We need 100,000 wheels a year for the third reduction of a servo's gear train. Each one sits on a pinion and turns with it, greased, at up to 175 rpm.

Datum: the pinion's shoulder, on its axis. Above it stands a stub 2.9 mm long: 15 teeth of module 0.4 and shift +0.65, turned down to 6.4 mm, with 5.52 mm roots. The driving pinion has 10 teeth of module 0.3, 20° and shift +0.4, thinned by 0.01 mm. Its axis is 8.85 mm away, and its teeth span from 0.45 mm below the shoulder to 2.9 mm above. The ratio is 4.9:1.

A 6.8 mm shaft passes 11.1 mm from the axis, and the lowest fixed face over the wheel lies 2.95 mm above the shoulder. At stall the teeth take 103 N and the wheel passes on 0.75 N·m. Backlash in this mesh shows at the servo's arm, so keep it near 0.02 mm.

The ratio asks for 49 teeth, and the centre distance for a shift of -0.4, equal and opposite to the pinion's. That makes the wheel 15.06 mm across, which passes the neighbouring shaft with 0.17 mm to spare.

With a face of 2.5 mm and a form factor of about 0.35, the root stress at stall is 103 / (2.5 × 0.3 × 0.35) = 390 MPa. Brass would yield, so the wheel is 16MnCr5: turned, broached, hobbed and case-hardened. Its teeth are thinned by 0.01 mm, which with the pinion's makes the 0.02 mm asked for.

The bore copies the stub's 15 teeth and is 6.37 mm over the grooves, 0.03 mm tight on the stub's tips. The press centres the wheel and the teeth carry the torque: about 250 N spread over 15 flanks, some 22 MPa.

Both ends of the bore are countersunk to 6.5 mm. That leads the stub in, and the wheel can be pressed on either way up.

The part in build123d (millimetres):

```python
"""Third wheel."""

import math
from build123d import *

PRESSURE_ANGLE, BACKLASH, TIP_CUT = 20, 0.01, 0.15  # the pinions' tips are cut back by TIP_CUT modules, to leave a land
WHEEL_3 = (0.3, 49, -0.4, BACKLASH)
PINION_3 = (0.4, 15, 0.65, BACKLASH)


def tip_d(gear):
    return gear[0] * (gear[1] + 2 + 2 * gear[2] - (2 * TIP_CUT if gear[2] > 0 else 0))


def root_d(gear):
    return gear[0] * (gear[1] - 2.5 + 2 * gear[2])


FACE_3 = 2.5
STUB_3 = 6.4
STUB_PRESS = 0.03
STUB_MOUTH = 0.1


def flank(gear, steps=4):
    """One involute flank from its foot to the tip, as (radius, degrees from the tooth's middle)."""
    module, teeth, shift, backlash = gear
    a = math.radians(PRESSURE_ANGLE)
    base = module * teeth / 2 * math.cos(a)
    half = (math.pi / 2 + 2 * shift * math.tan(a) - backlash / module) / teeth + math.tan(a) - a
    foot, tip = (math.sqrt(max(d * d / 4 / base ** 2 - 1, 0)) for d in (root_d(gear), tip_d(gear)))
    rolls = [foot + (tip - foot) * k / steps for k in range(steps + 1)]
    return [(base * math.hypot(1, t), math.degrees(half - t + math.atan(t))) for t in rolls]


def polar(radius, degrees):
    return radius * math.cos(math.radians(degrees)), radius * math.sin(math.radians(degrees))


def gear_outline(gear, z=0.0):
    """Involute teeth, the first one on +x."""
    side, pitch, root = flank(gear), 360 / gear[1], root_d(gear) / 2
    (foot, wide), (tip, narrow) = side[0], side[-1]
    with BuildSketch(Plane.XY.offset(z)) as sketch:
        with BuildLine():
            for k in range(gear[1]):
                at = k * pitch
                for way in (-1, 1):
                    Spline(*[polar(r, at + way * a) for r, a in side])
                    if foot > root + 0.001:
                        Line(polar(root, at + way * wide), polar(foot, at + way * wide))
                ThreePointArc(polar(tip, at - narrow), polar(tip, at), polar(tip, at + narrow))
                ThreePointArc(polar(root, at + wide), polar(root, at + pitch / 2), polar(root, at + pitch - wide))
        make_face()
    return sketch.sketch


def star_bore(pinion, stub):
    """The splined bore of a wheel: its pinion's shortened teeth, tight on their tips."""
    teeth = gear_outline(pinion)
    with BuildSketch() as sketch:
        add(teeth)
        Circle(star_pilot(pinion) / 2)
        Circle((stub - STUB_PRESS) / 2, mode=Mode.INTERSECT)
    return sketch.sketch


def star_pilot(pinion):
    return math.ceil(root_d(pinion) * 10 + 0.5) / 10


def star_mouth(stub):
    """The countersink that leads a pinion's stub into its wheel, pointing down."""
    return Solid.make_cone(0, (stub + STUB_MOUTH) / 2, (stub + STUB_MOUTH) / 2, Plane.XY.offset(-(stub + STUB_MOUTH) / 2))


gear = WHEEL_3
face = FACE_3
its_pinion = PINION_3
stub = STUB_3
mouths = [Pos(0, 0, FACE_3), Rot(180, 0, 0)]

with BuildPart() as part:
    extrude(gear_outline(gear), face)
    extrude(star_bore(its_pinion, stub), face, mode=Mode.SUBTRACT)
    with Locations(*mouths):
        add(star_mouth(stub), mode=Mode.SUBTRACT)

result = part.part
```
